- Ties two spokes of a welded rotor guard down to a clamp on the arm beneath, so that the guard's inner side can't flap.
- Datum: centre of the clamp's flat top; x across the arm, y along it, mm.
- Clamp top: 52 (x) × 22 (y), M6 threads at x ±18. The guard is lifted off for service.
- Spokes Ø18 cross above y 0 at x ±164, running 22.5° to the arm. Their undersides are 3 above the clamp top, and they are welded on.
- The arm, Ø80, has its crown 20 below the clamp top.
- Load: about 55 N up or down at each spoke.
- Outdoors, in vibration.
- Yearly need: 240.

The 3 mm between clamp and spokes is just right for one sheet, so 3 mm 5052-H32 fills it without packing. The alloy bends and welds well.

A flat strip would be springy over 164 mm. I bend both long edges down into 17 mm legs. The second moment of area rises from 88 to about 5,000 mm⁴, and the stress near the screws is only 55 × 146/418 = 19 MPa.

The channel is 39 mm wide outside and 33 inside, so it straddles the 22 mm clamp with 5.5 mm each side. The legs end 14 mm below the clamp top and clear the arm by 6 mm. The length is 370 mm: a slanting spoke covers the sheet out to about 181 mm, and the end at 185 leaves a little edge for the weld. Two 6.6 mm holes take the clamp screws. It is laser-cut, bent, and coated with the guard.

The part in CadQuery (millimetres):

```python
"""Bridge. Ties the two inboard spokes to the inboard arm clamp.
Drawn upside down: z = 0 is the face that meets the spokes, 3 mm above the clamp's top, and the legs point to +z."""

import cadquery as cq

CLEAR = {3: 3.4, 4: 4.5, 5: 5.5, 6: 6.6, 8: 9.0}
CAGE_SHEET = 3
BRIDGE_L, BRIDGE_W, BRIDGE_LEG = 370, 39, 17
CLAMP_TAP_X = 18


def pair(x=0, y=0, about=(0, 0)):
    return [(about[0] + s * x, about[1] + s * y) for s in (1, -1)]


def channel(length, width, leg, t):
    """Sheet bent to a U, with an inside radius of one thickness."""
    inside = (
        cq.Workplane("XY", origin=(0, 0, t))
        .box(length, width - 2 * t, leg - t, centered=(True, True, False))
        .edges("|X and <Z")
        .fillet(t)
    )
    return (
        cq.Workplane("XY")
        .box(length, width, leg, centered=(True, True, False))
        .edges("|X and <Z")
        .fillet(2 * t)
        .cut(inside)
    )


result = (
    channel(BRIDGE_L, BRIDGE_W, BRIDGE_LEG, CAGE_SHEET)
    .faces("<Z")
    .workplane(origin=(0, 0, 0))
    .pushPoints(pair(CLAMP_TAP_X))
    .hole(CLEAR[6])
)
```
